A light cage keeps the crocodile's neck skin away from the springs and cranks inside. Its rear hoop needs two supports, left and right, standing up from the neck's hub.

Datum: the neck's pivot axis, level and crosswise, at its middle. The hub is a 40 mm square steel tube with 6 mm outer corner radii on that axis, reaching 60 mm to each side, with its rear face 20 mm behind the axis. The hoop is of 6 mm rod, 250 mm in radius to the rod's centre. It is centred at the axis's height and stands upright, 29 mm behind it.

Two springs pass over the hub and fill the space out to 41 mm each side. Below the hub a drive link swings, so leave that free. Each support carries about 10 N of skin and cage. Forty a year.

The hub's rear face is at 20 mm and the hoop's front at 26 mm. A 6 mm rod fills that gap exactly and touches both, so it can be straight, with no bend or bracket. S235 rod, sawn to length and welded, is enough.

Sideways there is a window between the springs at 41 mm and the hub's end at 60 mm. At 55 mm the rod clears the springs by 11 mm and still lies wholly on the hub.

It starts flush with the hub's underside, which gives it the full 28 mm of flat face to weld to and leaves the link's space free. At 55 mm out, the hoop's centre is 244 mm above the axis. The rod ends 1 mm above that, 265 mm long in all.

Standing free, it would buckle only at some 650 N, far above 10 N.

The part in CadQuery (millimetres):

```python
"""Hub stay, upright along z. The origin is the rod's middle, which sits 55 to the side of the neck's datum, 23 behind it and 112.5 above it."""

import math
import cadquery as cq

NECK_Z = 690  # height of the body's middle line
PITCH_AT = cq.Vector(0, 1500, NECK_Z)
TUBE_40 = (40, 2)
BEAM = TUBE_40[0]
ROD = 6
HOOPS = {"Neck hoop": (1425, NECK_Z, 250)}
SECOND_NECK_HOOP = (PITCH_AT.y + BEAM / 2 + 1.5 * ROD, *HOOPS["Neck hoop"][1:])
STAYS = {"Hub": 55}
RODS = {"Hub stay": round(math.sqrt(SECOND_NECK_HOOP[2] ** 2 - STAYS["Hub"] ** 2) + 1 + BEAM / 2)}
name = "Hub stay"

result = cq.Workplane("XY").cylinder(RODS[name], ROD / 2)
```
